On a chair that lifts its user, a knee on the left frame beam carries the front end of the lift arm. Datum: centre of the beam's end face, x forward, z up.

- Beam: 62 x 25 mm section, rising forward at 37.5 degrees. Its end has M6 threads 13 mm either side of centre, and on the same lines, 7.7 mm inboard of mid-thickness, two 4 mm locating pins standing out 7 mm, the upper one relieved toward the lower.
- Arm pivot: a 10 mm shoulder screw with M8 thread, at x -19.3, z 196.5.
- Two levelling-link pins, 24 mm either side of the pivot on a line 70 degrees above forward. Each has a 12 mm spigot, 7.4 mm long, and an M8 screw.
- All three seat flush with the beam's outer face; the arm sweeps 1 mm outside it.
- Links push and pull with 4.5 kN each, a couple of about 200 N m.
- A 5 mm cable comes out of the beam's centre.
- 200 a year.

The knee has to hold three pins in exact relation to the beam and resist a 200 N m couple. I mill it from 6061-T6, 25 mm thick like the beam, so both faces run flush and the arm clears it.

The column is 48 mm wide and opened into bays between ribs. Its 6 mm side walls stand 42 mm apart, so the couple puts 4.8 kN into each, about 32 MPa. At the bend the walls grow to 9.5 mm in front and 8.5 mm behind.

The foot is 9 mm thick, with reamed holes for the locating pins and a 9 mm hole for the cable. Its two screws lie inside the frame, so the front wall has two 11 mm holes in line with them, through which screws and driver pass. Spot faces give the drill a square start on the sloping wall.

The link pins get 12 mm seats reamed 8 mm deep. Pockets beside them, 22 mm deep, leave a 3 mm skin and save weight.

The model, in build123d:

```python
"""Knee left. Origin at the centre of the beam's end face: x runs up along the beam, y upward across it, z inboard.

It is drawn as the right knee, with z outboard, and mirrored at the end.
"""

import math
from functools import cache
from build123d import *

def reach(origin, angle, along, across=0):
    """The point that lies along and across a direction from origin."""
    c, s = math.cos(math.radians(angle)), math.sin(math.radians(angle))
    return origin[0] + along * c - across * s, origin[1] + along * s + across * c


def within(origin, angle, point):
    """A point as seen from a frame at origin that is turned by angle."""
    return reach((0, 0), -angle, point[0] - origin[0], point[1] - origin[1])


def meet(a, angle_a, b, angle_b):
    """Where two lines cross."""
    return reach(a, angle_a, within(b, angle_b, a)[1] / math.sin(math.radians(angle_b - angle_a)))


def facing(way, *points):
    """Places of holes and screws: each has +Z pointing out of the work, along way."""
    return [Location(Plane(p, z_dir=way)) for p in points]


UP = (0, 0, 1)
PLUS_X = (1, 0, 0)
MINUS_X = (-1, 0, 0)
LEAD_IN = 0.5
CLEAR = {3: 3.4, 4: 4.5, 5: 5.5, 6: 6.6, 8: 9}
BEAM_T = 25
TYRE_R = 127
AXLE = (0, TYRE_R)
BEAM_ANGLE = 37.5
BEAM_H = 62
BEAM_END = 676
BEAM_PORT = 13
KNEE_DOWEL_D = 4
KNEE_DOWEL_Z = 4.8
DOWEL_PLAY = 0.03
KNEE_DOWEL_HOLE = KNEE_DOWEL_D + DOWEL_PLAY
BEAM_TOP = reach(AXLE, BEAM_ANGLE, BEAM_END)
ARM_FRONT = (517, 735)
PIN_PITCH = 24
PIN_ROW = 70
LINK_SEAT = 8
KNEE_LEAN, KNEE_W, KNEE_WALL, KNEE_BASE, KNEE_HEAD = 102.5, 48, 6, 9, 34
KNEE_FRONT_WALL, KNEE_REAR_WALL = 9.5, 8.5  # at the bend
KNEE_RIBS = (-149, -94, -42)
KNEE_POCKETS = [[(-36, -19), (14, -19), (-16, 1), (-36, 1)], [(-14, 19), (16, -1), (31, -1), (22, 19)]]  # under the arm's cap
KNEE_POCKET_DEEP = 22
KNEE_ACCESS, KNEE_SPOT_D, KNEE_SPOTS = 11, 12.7, [(41, -BEAM_PORT), (55, BEAM_PORT)]  # screws and driver pass the front wall, from spot faces
PIVOT_D = 12


def outline(*corners):
    """A face from corners (x, y) or (x, y, radius)."""
    points, rounds = [Vector(c[0], c[1]) for c in corners], []
    for k, p in enumerate(points):
        back, on = (points[k - 1] - p).normalized(), (points[(k + 1) % len(points)] - p).normalized()
        r, half = (corners[k][2] if len(corners[k]) > 2 else 0), math.radians(back.get_angle(on)) / 2
        rounds.append((p + back * r / math.tan(half), p + (back + on).normalized() * (r / math.sin(half) - r), p + on * r / math.tan(half), r))
    edges = []
    for (start, middle, end, r), following in zip(rounds, rounds[1:] + rounds[:1]):
        if r:
            edges.append(Edge.make_three_point_arc(start, middle, end))
        if (following[0] - end).length > 1e-6:
            edges.append(Edge.make_line(end, following[0]))
    face = Face(Wire(edges))
    return face if face.normal_at().Z > 0 else -face


def profile(*corners):
    """The half section (radius, z) of a round piece, for revolving about Z."""
    return Plane.XZ * outline(*corners)


def drill(places, d, depth, sink=0):
    """Holes of diameter d, countersunk to sink."""
    mouth = [(sink / 2, 0), (d / 2, (d - sink) / 2)] if sink else [(d / 2, 0)]
    with Locations(*places):
        add(Solid.revolve(profile((0, 0), *mouth, (d / 2, -depth), (0, -depth)), 360, Axis.Z), mode=Mode.SUBTRACT)


def ream(places, d, depth):
    drill(places, d, depth, d + 2 * LEAD_IN)


def on_face(z, points, way=UP):
    return facing(way, *[(x, y, z) for x, y in points])


def pin_row(centre):
    """The arm's pivot and the pins of the two levelling links."""
    return [reach(centre, PIN_ROW, k * PIN_PITCH) for k in (0, 1, -1)]


KNEE_SCREWS = facing(PLUS_X, *[(KNEE_BASE, t, 0) for t in (-BEAM_PORT, BEAM_PORT)])


def pivot_holes(z, points, link_hole):
    """A thread for the arm's pivot, and reamed seats into which the two link pins are pressed."""
    drill(on_face(z, points[:1]), 8, BEAM_T)
    drill(on_face(z, points[1:]), link_hole, BEAM_T)
    ream(on_face(z, points[1:]), PIVOT_D, LINK_SEAT)


@cache
def make_knee_right():
    pivot, lean = within(BEAM_TOP, BEAM_ANGLE, ARM_FRONT), KNEE_LEAN - BEAM_ANGLE

    def bend(inset, edge):
        """Where the beam's upper (1) or lower (-1) edge meets the column's."""
        return meet((0, edge * (BEAM_H / 2 - min(inset, KNEE_WALL))), 0, reach(pivot, lean, 0, edge * (KNEE_W / 2 - inset)), lean)

    def column(along, edge, inset=KNEE_WALL):
        return reach(pivot, lean, along, edge * (KNEE_W / 2 - inset))

    half, rib = BEAM_H / 2 - KNEE_WALL, KNEE_WALL / 2
    with BuildPart() as knee:
        with BuildSketch():
            add(outline((0, -BEAM_H / 2, 1), (*bend(0, -1), 38), (*column(KNEE_HEAD, -1, 0), 14), (*column(KNEE_HEAD, 1, 0), 22), (*bend(0, 1), 10),
                        (0, BEAM_H / 2, 1)))
            add(outline((KNEE_BASE, -half, 5), (*bend(KNEE_FRONT_WALL, -1), 22), (*column(KNEE_RIBS[0] - rib, -1, KNEE_FRONT_WALL), 5),
                        (*column(KNEE_RIBS[0] - rib, 1, KNEE_REAR_WALL), 5), (*bend(KNEE_REAR_WALL, 1), 5), (KNEE_BASE, half, 5)), mode=Mode.SUBTRACT)
            for low, high in zip(KNEE_RIBS, KNEE_RIBS[1:]):
                add(outline(*[(*column(along, edge), 5) for along, edge in ((low + rib, -1), (high - rib, -1), (high - rib, 1), (low + rib, 1))]),
                    mode=Mode.SUBTRACT)
        extrude(amount=BEAM_T / 2, both=True)
        with BuildSketch(Plane.XY.offset(BEAM_T / 2)):
            for corners in KNEE_POCKETS:
                add(outline(*[(*reach(pivot, lean, *corner), 5) for corner in corners]))
        extrude(amount=-KNEE_POCKET_DEEP, mode=Mode.SUBTRACT)
        pivot_holes(BEAM_T / 2, [within(BEAM_TOP, BEAM_ANGLE, p) for p in pin_row(ARM_FRONT)], 8)
        drill(KNEE_SCREWS, CLEAR[6], KNEE_BASE)
        ream(facing(MINUS_X, *[(0, t, KNEE_DOWEL_Z - BEAM_T / 2) for t in (-BEAM_PORT, BEAM_PORT)]), KNEE_DOWEL_HOLE, KNEE_BASE)
        drill(facing(MINUS_X, (0, 0, 0)), 9, KNEE_BASE)  # way for the control cable
        drill(facing(MINUS_X, *[(*at, 0) for at in KNEE_SPOTS]), KNEE_SPOT_D, KNEE_SPOT_D)
        drill(facing(PLUS_X, *[(*at, 0) for at in KNEE_SPOTS]), KNEE_ACCESS, 2 * KNEE_FRONT_WALL)
    return knee.part


result = mirror(make_knee_right(), Plane.XY)
```
